Each end wall of an outdoor robot gets a shield over a cable gland and a small display or aerial. Datum: the wall's outer face, midway between two M5 nuts at x ±108.5; z up.
- Panel parts to keep clear: 25 mm across at (10, 5), 24 at (-63, 5), 32 at (0, 12) with a 40 mm head on it from 48 to 59 out, 25 at (50, 12), 20 at (-50, 12).
- The display's face is 40.6 × 29.6 mm and 2 deep, to lie flush and be seen from above. Its 51 × 40 rim is bonded behind, and it is 7 deep there.
- The fenders' end flaps begin 14.5 out from the wall at z 3 and run down and outward for 74 mm, 30° from upright. Their inner edges are at x ±151.5. Close the gap to them.
- An 8 mm post at (0, -75) stands 35 out and can take knocks.
- Stay within 63 mm of the wall.
- 300 a year, one shape for both ends.

The face leans 30°, like the flaps beside it, which also turns the display upward. It is 250 mm wide and 89 mm long down its slope, and narrows to an 84 mm chin. The chin's back passes about 1 mm in front of the post, so a knock goes into the post and not into the screws.

Two ears fold flat onto the wall for the M5 screws. They slant on their inner sides, which keeps them clear of the round panel parts. Two wings fold forward by 32° and end 0.4 mm short of the flaps.

The window is 41 × 30 mm, so the display's face fits with 0.2 mm all round, and the 2 mm sheet makes it flush. There are also six slots, 5.5 mm wide.

5052-H32 bends well and stands the weather. It is laser-cut and bent, its cut edges are broken by 0.3 mm, and it is powder-coated.

CAD program (CadQuery, mm):

```python
"""Fascia. A leaning shield with two ears on the wall and two wings that reach out to the fenders' flaps.

Origin: on the wall's outer face, 8.5 below the line of the two nuts; z points up and -y out from the wall.
The constants that end in _z are heights above the ground, and fender_end_y is measured from the robot's middle."""

from math import atan2, cos, degrees, hypot, radians, sin, tan
import cadquery as cq

clearance = {3: 3.4, 4: 4.5, 5: 5.5, 6: 6.6, 8: 9}  # ISO 273 medium
edge_break = 0.3  # brushed on the cut edges before coating
hull_l = 458
cover_t, cover_r = 2, 2
fender_end_z = 283
fender_end_y = 243.5
flap_lean = 30
flap_l = 74
flap_inner_x = 151.5
fascia_z, fascia_w, fascia_side, fascia_l, chin_w = 271.5, 250, 51, 89, 84
ear_h, ear_top, ear_base = 18.5, 31, 49
ear_screw_x, ear_screw_z = 108.5, 280
window_w, window_h, window_down = 41, 30, 37.5
vent_w, vent_x0, vent_down, vent_step, vent_lengths = 5.5, 33.5, 25.5, 14.7, (75, 53, 41)
wing_gap = 0.4


def both_sides(half):
    """An outline that is symmetric about its y axis, from its right half."""
    return [*half, *[(-x, y) for x, y in reversed(half)]]


def setback(angle, t, r):
    """From the sharp outer corner of a fold to where its radius begins."""
    return (r + t) * tan(radians(angle) / 2)


def fold(on, a, b, angle, t, r):
    """Bends the sheet on a plane up to the left of the line a-b. Gives the bend and the flange's workplane, from the middle of its root."""
    a, b = on.toWorldCoords(a), on.toWorldCoords(b)
    root = cq.Plane((a + b) * 0.5, b - a, on.zDir)
    hinge = t + r
    bend = (
        cq.Workplane(cq.Plane(root.origin, root.xDir, root.yDir * -1))
        .rect((b - a).Length, t)
        .extrude(1, combine=False)
        if False
        else cq.Workplane(cq.Plane(root.origin, root.xDir, root.yDir * -1))
        .center(0, t / 2)
        .rect((b - a).Length, t)
        .revolve(angle, (0, hinge - t / 2), (1, hinge - t / 2))
    )
    rise = hinge * (1 - cos(radians(angle)))
    flange = cq.Workplane(root).transformed(
        rotate=(angle, 0, 0), offset=(0, hinge * sin(radians(angle)), rise)
    )
    return bend, flange


def break_edges(sheet, t):
    """Chamfers the cut edges of a folded sheet on both skins; round holes stay square for their nuts, seals and screws."""
    # only the cut faces have edges that run through the sheet
    skins = [
        face
        for face in sheet.faces().vals()
        if not any(e.geomType() == "LINE" and abs(e.Length() - t) < 1e-3 for e in face.Edges())
    ]
    rims = [edge for face in skins for edge in face.Edges()]
    wedges = []
    for face in skins:
        for edge in face.Edges():
            if edge.IsClosed() or sum(edge.isSame(rim) for rim in rims) > 1:
                continue
            start = edge.startPoint()
            on = cq.Plane(start, face.normalAt(start), edge.tangentAt(0))
            wedge = cq.Workplane(on).polygon(4, 2 * edge_break)
            if edge.geomType() == "LINE":
                wedge = wedge.extrude(edge.Length())
            else:
                c = on.toLocalCoords(edge.arcCenter())
                turn = degrees(edge.Length() / edge.radius())
                wedge = wedge.revolve(turn, (c.x, c.y), (c.x - c.y, c.y + c.x))
            wedges.append(wedge.val())
    return sheet.newObject([sheet.val().cut(*wedges).clean()])


shield = cq.Plane.named("XZ").rotated((-flap_lean, 0, 0))
brushed = True

back, half = setback(flap_lean, cover_t, cover_r), fascia_w / 2
knee = shield.toLocalCoords(cq.Vector(0, hull_l / 2 - fender_end_y, fender_end_z - fascia_z))
out, forward = flap_inner_x - wing_gap - half, knee.z - cover_t
wing_angle = degrees(atan2(forward, out))
root = half - setback(wing_angle, cover_t, cover_r)
wing_l = hypot(out, forward) - setback(wing_angle, cover_t, cover_r)
top = -back - 1.5

outline = (
    cq.Workplane(shield)
    .polyline(both_sides([(chin_w / 2, -fascia_l), (root, -fascia_side), (root, -back)]))
    .close()
    .pushPoints([(0, -window_down)])
    .rect(window_w, window_h)
)
for row, length in enumerate(vent_lengths):
    outline = outline.pushPoints(
        [(way * (vent_x0 + length / 2), -vent_down - row * vent_step) for way in (-1, 1)]
    ).slot2D(length, vent_w)
fascia = outline.extrude(cover_t)

ear_bend, flange = fold(shield, (root - ear_base, -back), (root, -back), flap_lean, cover_t, cover_r)
ear = (
    flange.polyline(
        [
            (-ear_base / 2, 0),
            (ear_base / 2, 0),
            (ear_base / 2, ear_h - back),
            (ear_base / 2 - ear_top, ear_h - back),
        ]
    )
    .close()
    .pushPoints([(ear_screw_x - root + ear_base / 2, ear_screw_z - fascia_z - back)])
    .circle(clearance[5] / 2)
    .extrude(cover_t)
    .edges("|Y")
    .edges(">Z")
    .fillet(2)
)

wing_bend, flange = fold(shield, (root, top), (root, -fascia_side), wing_angle, cover_t, cover_r)
middle, span = (top - fascia_side) / 2, top + fascia_side
wing = (
    flange.polyline(
        [
            (-span / 2, 0),
            (span / 2, 0),
            (middle - knee.y + flap_l, wing_l),
            (middle - knee.y + 1, wing_l),
        ]
    )
    .close()
    .extrude(cover_t)
)

for piece in (ear_bend, ear, wing_bend, wing):
    fascia = fascia.union(piece).union(piece.mirror("YZ"))
if brushed:
    fascia = break_edges(fascia, cover_t)

result = fascia
```
